- A pump's motor stands on a rubber foot that is too short for it. This piece makes up the height.
- Datum: floor, and the foot's vertical axis.
- Rubber foot: Ø30, top at 15 above the floor, with an M8 stud rising 26 from it.
- Motor: a round boss Ø30 with its flat face 29 above the floor, and an M8 thread 16 deep.
- The stud passes through the piece into the motor and clamps it.
- Load: up to 400 N downward, with vibration.
- Seen from outside; oil drips and damp floors are likely.
- 3,000 a year.

The height is given: 29 − 15 = 14. With it, 26 − 14 = 12 of the stud reaches into the motor's thread.

Ø30 backs the whole top of the rubber, so its edge is not left to bulge, and it matches the boss above. The bore is Ø9, clear of the M8 stud.

400 N on π/4 × (30² − 9²) = 643 mm² is 0.6 MPa, so strength does not choose the material. Aluminium bar turns quickly and does not rust if the paint is chipped on a damp floor. Both faces are turned flat so that the clamped joint does not work loose, and the outer edges have a 0.6 chamfer.

The model, in FreeCAD:

```python
"""Foot spacer. z = 0 is its underside, which lies on the rubber foot, 15 above the floor."""

import FreeCAD as App
import Part
from FreeCAD import Vector

AXIS_Z = 138
CLEAR = {4: 4.5, 5: 5.5, 6: 6.6, 8: 9}
MOTOR_FOOT_H = 109
FOOT_D = 30
FOOT_H = 15
SPACER_H, SPACER_CHAMFER = AXIS_Z - MOTOR_FOOT_H - FOOT_H, 0.6

spacer = Part.makeCylinder(FOOT_D / 2, SPACER_H)
rims = [e for e in spacer.Edges if isinstance(e.Curve, Part.Circle)]
spacer = spacer.makeChamfer(SPACER_CHAMFER, rims)
spacer = spacer.cut(Part.makeCylinder(CLEAR[8] / 2, SPACER_H + 2, Vector(0, 0, -1)))

result = spacer
Part.show(result)
```
